A bundle of thin lines twists by 170 degrees each way between two levels of a robot's turning axis. At each level something must hold the bundle on the axis, so that no plug feels the twist or the weight.

1. The bundle sits in a bought rubber grommet for a double-D hole, 16 mm across and 14 mm over the flats, with a groove for 1.9 mm sheet and a rim of 20 mm.
2. At each level two M3 threaded posts stand 35.5 mm either side of the axis.
3. The upper level is lowered, fully assembled, into a tube of 79 mm bore.
4. Plugs above the upper level are connected with this part in place, so there must be a way past it.
5. Forces are a few newtons; the room is clean and dry.
6. Quantity: 300 a year, two per robot, all alike.

The grommet's groove sets the thickness, so this is flat 1.9 mm sheet. Stainless 304 needs no coating, and the laser cuts outline and holes in one pass. The edges are tumbled, since rubber and cables touch them.

The outline is a 78 mm disc cut down to a strip 24 mm wide. The round ends leave 0.5 mm inside the 79 mm tube, and the open sides leave a way in to the plugs. Across the strip, 4 mm of metal remains on each side of the 16 mm hole.

The hole's two flats lie across the strip's length. They keep the grommet from turning with the lines. Two 3.4 mm holes, 71 mm apart, meet the posts.

The model, in CadQuery:

```python
"""Lead plate. Holds a grommet on the robot's turning axis, theta: one at the lower level and one at the upper, so that no plug or terminal takes the twist or the weight of the lines."""

import cadquery as cq

CLEAR = {3: 3.4, 4: 4.5, 5: 5.5, 6: 6.6}  # ISO 273, medium
RING_T = 1.9
GROMMET_D = 16
GROMMET_FLATS = 14
LEAD_PLATE = (78, 24)
LEAD_PLATE_PCD = 71


def double_d(diameter, flats, thickness):
    flat_bar = cq.Workplane("XY").rect(2 * diameter, flats).extrude(thickness)
    return cq.Workplane("XY").circle(diameter / 2).extrude(thickness).intersect(flat_bar)


plate = (
    double_d(*LEAD_PLATE, RING_T)
    .cut(double_d(GROMMET_D, GROMMET_FLATS, RING_T).rotate((0, 0, 0), (0, 0, 1), 90))
    .faces(">Z")
    .workplane(origin=(0, 0, 0))
    .polarArray(LEAD_PLATE_PCD / 2, 0, 360, 2)
    .hole(CLEAR[3])
)

result = plate
```
